- Stands between the floor and one of the three levelling screws of a floor-standing grinding machine, and spreads its weight.
- Screw: M16, upright, with a flat end. It is turned with a spanner while loaded, and must stay in the middle of the pad.
- Room: with the base fully lowered, the pad lies in a round recess 52 mm in diameter, whose roof is 9 mm above the floor. The screws then raise the base by up to 22 mm.
- Load: 940 kg of machine and 30 kg of work. Allow half of it on one foot: 970 × 9.81 / 2 = 4.8 kN.
- Floor: workshop concrete, dry, with abrasive dust.
- 600 a year, three for each machine.

The pad has to bring 4.8 kN down to a pressure that concrete bears. A bare M16 end of 201 mm² would press with 24 MPa. The pad is 50 mm across and touches the floor over 49 mm, or 1,886 mm², which gives 2.5 MPa.

It is 8 mm high, so 1 mm stays free under the recess's roof when the base is right down. The chamfer of 2 mm on its upper edge lets the recess come down over it, with 1 mm of play all round.

A seat 17 mm wide and 3 mm deep holds the screw's end in the middle. The screw turns in it while the pad stands still. 5 mm of steel remain underneath.

The part is round and lightly stressed, so it is turned from free-cutting bar, parted off, then blackened. The seat is bored with a flat floor: the point of a 17 mm drill is about 5 mm long, and would come through underneath.

The model, in build123d:

```python
"""Foot pad."""

from build123d import *

FOOT_D = 50
FOOT_SEAT = 5
ADD = Mode.ADD


def outline(points):
    """A polygon; a third number rounds that corner, or chamfers it if it is negative."""
    with BuildSketch(mode=Mode.PRIVATE) as sketch:
        Polygon(*[p[:2] for p in points], align=None)
        for u, v, size in (p for p in points if any(p[2:])):
            (fillet if size > 0 else chamfer)(sketch.vertices().sort_by_distance((u, v, 0))[0], abs(size))
    return sketch.sketch


def turned(profile, mode=ADD, place=Location(), arc=360):
    """Revolves a profile of (radius, z) about the z of a place."""
    section = Plane.XZ.location * (outline(profile) if isinstance(profile, list) else profile)
    revolve(place * section, Axis.Z.located(place), arc, mode=mode)


with BuildPart() as pad:
    turned([(0, 0), (FOOT_D / 2, 0, -0.5), (FOOT_D / 2, 8, -2), (8.5, 8), (8.5, FOOT_SEAT), (0, FOOT_SEAT)])

result = pad.part
```
